Design the exit-end corner of an air shower's right side case: the face beside the exit door, turned into the chamber wall. Datum: that corner at site-floor level. It runs from the base at 42 to the lid's top at 2250 mm. The outer wall's return flange lies behind the end face, 225 to 245 deep; wall rails start 125 along. Door-frame nuts (M6, 7.9 pilots): 20 along, heights 142, 742, 1342, 1942. Panel standoffs (M5, 6.9 pilots): 93 along, heights 59, 620, then 650 to 1630 every 196. From 1675 to 2090 the control panel's seal bears 126 to 136 along and its cam hooks behind to 132; switchgear starts at 150. End-face controls, IEC 60947-5-1: lamps at 1943, 75 and 175 deep; keyed main switch at 1780, 125 deep; release at 1660, 75 deep. Lifting: 1.7 kN. Wiped with isopropanol; no bead may show. 500 a year.

Two faces meet at a corner that shows, so one sheet of 304 is laser-cut and folded once: 245 mm on the end face, 125 mm on the chamber wall, 2208 long. The end face laps the outer wall's 20 mm flange, which gives a width to bond and leaves no bead.

Along the control panel the chamber leg is 15 wider, reaching 140. Without that tongue the seal, at 126 to 136, would hang over the opening, and the cam would have nothing to hook behind. It still clears the switchgear by 10 mm.

Nut holes are 8 and standoff holes 7, so the pilots locate them. Controls get 22.3 holes. The main switch's has a keyway, 3.2 wide, because its grip is twisted by hand.

The sheet is 1 mm. Its weakest level is at 1943, where 1700 N / 330 mm² gives about 5 MPa.

CAD program (OpenSCAD, mm):

```openscad
// Right exit post. The origin lies on the chamber wall's face at floor level, midway between the case's ends:
// the datum corner is at x = -500, y is the height, and depth runs toward -z.

$fn = 96;

DEPTH = 1000;
HEIGHT = 2250;
RIGHT_W = 250;
SKIN_T = 1;
PLATE_T = 2;
WELD_NUT_D = 8;  // M6
STANDOFF_D = 7;  // M5
PILOT_HOLE = 22.3;  // IEC 60947-5-1 lamps and buttons
WALL_R = 4;
BASE_TUBE = 40;
BASE_H = BASE_TUBE + PLATE_T;
OPENING_W = 750;  // between the posts of the inner wall
GEAR_OPENING_W = 720;  // and there in front of the switchgear
UPPER_DECK_H = 1600;
UPPER_RAIL = [UPPER_DECK_H, 1675];
HEAD_RAIL = [2090, HEIGHT];
LAMP_H = 1943;
GREEN_DEEP = 75;
RED_DEEP = 175;
RELEASE_H = 1660;
RELEASE_DEEP = GREEN_DEEP;
SWITCH_H = 1780;
PILOT_KEYWAY = [3.2, 24.1];  // IEC 60947-5-1: width, and size over hole and keyway
PANEL_W = 840;
PANEL_EDGE = 13;
GRILLE_PANEL = [46, 633, 2, 2];  // low, high, fixings across, fixings up
NOZZLE_PANEL = [637, 1643, 6, 6];
FRAME_H = 2000;
FRAME_D = 40;
DOOR_MID = BASE_H + FRAME_H / 2;
JAMB_SCREWS = [-900, -300, 300, 900];

POST = -OPENING_W / 2;
FACE = -DEPTH / 2;
eps = 0.01;

function arc(centre, r, from, to, steps = 24) =
    [for (i = [0 : steps])
        let (a = from + (to - from) * i / steps)
        centre + r * [cos(a), sin(a)]];

// Fixings round the edge of a wall panel, at their heights above the floor.
function panel_fixings(panel) =
    let (low = panel[0], high = panel[1], across = panel[2], up = panel[3],
         width = PANEL_W - 2 * PANEL_EDGE,
         height = high - low - 2 * PANEL_EDGE)
    [for (j = [0 : up - 1], i = [0 : across - 1])
        if (i == 0 || i == across - 1 || j == 0 || j == up - 1)
            [width * (i / (across - 1) - 0.5), low + PANEL_EDGE + height * j / (up - 1)]];

RIGHT_FIXINGS = concat(panel_fixings(GRILLE_PANEL), panel_fixings(NOZZLE_PANEL));
JAMB_NUTS = [for (y = JAMB_SCREWS) [-(DEPTH - FRAME_D) / 2, DOOR_MID + y]];

// Section of the folded sheet; the inner radius of the bend is one thickness.
module folded() {
    low = SKIN_T + WALL_R - RIGHT_W;
    bend = [FACE + 2 * SKIN_T, -2 * SKIN_T];
    polygon(concat(
        [[POST, 0]],
        arc(bend, 2 * SKIN_T, 90, 180),
        [[FACE, low], [FACE + SKIN_T, low]],
        arc(bend, SKIN_T, 180, 90),
        [[POST, -SKIN_T]]
    ));
}

// Holes through the chamber wall.
module face_holes(points, d) {
    for (p = points)
        if (p[0] < POST)
            translate([p[0], p[1], -SKIN_T - eps])
                cylinder(d = d, h = SKIN_T + 2 * eps);
}

// Openings for lamps, buttons and main switch, as height and depth on the end face.
module pilot_holes() {
    for (p = [[LAMP_H, -GREEN_DEEP], [LAMP_H, -RED_DEEP],
              [SWITCH_H, -RIGHT_W / 2], [RELEASE_H, -RELEASE_DEEP]])
        translate(p)
            circle(d = PILOT_HOLE);
    translate([SWITCH_H, -RIGHT_W / 2 - PILOT_KEYWAY[0] / 2])
        square([PILOT_KEYWAY[1] - PILOT_HOLE / 2, PILOT_KEYWAY[0]]);
}

difference() {
    union() {
        translate([0, HEIGHT, 0])
            rotate([90, 0, 0])
                linear_extrude(HEIGHT - BASE_H)
                    folded();
        // seat of the control panel's seal
        translate([POST - eps, UPPER_RAIL[1], -SKIN_T])
            cube([(OPENING_W - GEAR_OPENING_W) / 2 + eps, HEAD_RAIL[0] - UPPER_RAIL[1], SKIN_T]);
    }
    face_holes(RIGHT_FIXINGS, STANDOFF_D);
    face_holes(JAMB_NUTS, WELD_NUT_D);
    translate([FACE - eps, 0, 0])
        rotate([90, 0, 90])
            linear_extrude(SKIN_T + 2 * eps)
                pilot_holes();
}
```
